The side brush of a cleaning robot has a soft TPE hub, which needs a hard centre to be driven by. The drive post points down and ends in a hexagon 5 mm long, 6.5 mm across flats at its shoulder and 6.4 mm at its tip; an ST2.9 screw with a 5.5 mm head enters the tip from below. Measured from that tip, the hub's central sleeve allows this part a diameter of 14 mm, from 1.5 mm below to 5 mm above. The hub is moulded round it afterwards. It must pass 0.2 N·m when the brush jams, and owners undo the screw and pull the brush off to clear hair. 200,000 a year are required.

A screw head and a hexagonal post would soon work loose in soft TPE, so a hard cup takes both. I mould it in polypropylene, because TPE grades are available that bond to it in the mould.

The outside is a hexagon as well, 9.3 mm across flats. The 0.2 N·m then passes into the soft hub by shape, even where the bond fails. Its corners reach about 5.4 mm from the axis, so some 1.6 mm of TPE is left round them in the sleeve.

The socket is 6.55 mm across flats at its floor and widens upward at the same 0.5° as the post. Play stays near 0.14 mm over the full 5 mm, and the brush pulls off without sticking. The wall is about 1.4 mm on the flats, and the floor is 1.4 mm too, so the part cools evenly. The screw passes a 3.3 mm hole and clamps that floor against the post's tip.

The model, in CadQuery:

```python
"""Side brush core. z points up from the ground under the robot; the drive post's tip is at z = 16.4, on the post's axis x = y = 0."""

import math
import cadquery as cq

CLEAR = 3.3
DRAFT = 0.5


def hexagon(flats, z, height):
    """A hexagonal prism from height z that widens upward by the draft angle."""
    top_flats = flats + 2 * height * math.tan(math.radians(DRAFT))
    return (
        cq.Workplane("XY", origin=(0, 0, z))
        .polygon(6, 2 * flats / math.sqrt(3))
        .workplane(offset=height)
        .polygon(6, 2 * top_flats / math.sqrt(3))
        .loft(ruled=True)
    )


def brush_core_body():
    return hexagon(9.3, 15, 6.4)


core = (
    brush_core_body()
    .cut(cq.Workplane("XY", origin=(0, 0, 15)).circle(CLEAR / 2).extrude(2))
    .cut(hexagon(6.55, 16.4, 5))
)

result = core
```
